All lines enter a robot through the rear of its cast base. This part closes the opening there and carries the fittings.

- Opening: 176 × 100 mm, in a flat machined face of about 225 × 175. Six M5 threads at 0 and ±96 across and ±56 up, from the opening's centre. A flat rubber gasket lies between.
- One size 16B connector housing: cut-out 36 × 86 mm, four M4 screws on 32 × 103, flange 45 × 116.
- Two bulkhead unions with M12 thread and 19 mm hexagon, for air and for a grease drain.
- A battery cover, 80 × 98 mm, with four M4 screws on 68 × 86. A board of 56 × 72 passes in behind it.
- One M5 earth stud.
- Connector and battery cover come off from outside, with no loose nuts behind.
- IP65, oil mist. 300 a year.

The fittings set the layout: the connector on the right, centred 52 mm out, the battery opening on the left at 48, and the small fittings in a column between them at 6. Air, drain and earth stud stand 25 mm apart there, which keeps the unions' hexagons clear of each other and of both flanges.

The plate is 208 × 126 mm, so it laps the base's opening by 16 mm at the sides and 13 above and below for the gasket.

It is 4 mm thick because the eight M4 threads for connector and battery cover are cut straight into it. That gives a full diameter of thread and needs no nuts behind. S235 takes those threads well. The outline and large openings are laser-cut in one go.

The battery opening is 60 × 78 mm, which passes the board and leaves the cover a 10 mm rim.

The part in FreeCAD (millimetres):

```python
"""Connector plate."""

import FreeCAD as App
import Part
from FreeCAD import Vector

CLEAR = {3: 3.4, 4: 4.5, 5: 5.5, 6: 6.6, 8: 9, 10: 11}
PANEL = (208, 126)
PANEL_T = 4
PANEL_SCREWS = [(u, v) for u in (-96, 0, 96) for v in (-56, 56)]
HAN_U, HAN_CUT, HAN_SCREWS = 52, (36, 86), (32, 103)  # size 16B bulkhead housing
AIR_AT, DRAIN_AT, EARTH_AT, AIR_D = (6, 25), (6, 0), (6, -25), 12
HATCH_U = -48
HATCH_MOUTH = (60, 78)
HATCH_SCREWS = (68, 86)


def corners_of(size):
    return [(u * size[0] / 2, v * size[1] / 2) for u, v in ((-1, -1), (1, -1), (1, 1), (-1, 1))]


def oblong(size, radius, at=(0, 0)):
    corner = Vector(at[0] - size[0] / 2, at[1] - size[1] / 2, 0)
    box = Part.makeBox(size[0], size[1], PANEL_T, corner)
    upright = [e for e in box.Edges if e.BoundBox.ZLength > PANEL_T / 2]
    return box.makeFillet(radius, upright)


def discs(d, points):
    return [Part.makeCylinder(d / 2, PANEL_T, Vector(u, v, 0)) for u, v in points]


HAN_POINTS = [(HAN_U + u, v) for u, v in corners_of(HAN_SCREWS)]
HATCH_POINTS = [(HATCH_U + u, v) for u, v in corners_of(HATCH_SCREWS)]
PANEL_CUTS = {
    "connector screws": discs(4, HAN_POINTS),
    "hatch screws": discs(4, HATCH_POINTS),
    "stud hole": discs(5, [EARTH_AT]),
}

openings = [
    *discs(AIR_D + 0.4, [AIR_AT, DRAIN_AT]),
    *discs(CLEAR[5], PANEL_SCREWS),
    oblong(HAN_CUT, 3, (HAN_U, 0)),
    oblong(HATCH_MOUTH, 4, (HATCH_U, 0)),
]
for holes in PANEL_CUTS.values():
    openings.extend(holes)

result = oblong(PANEL, 6).cut(openings)
Part.show(result)
```
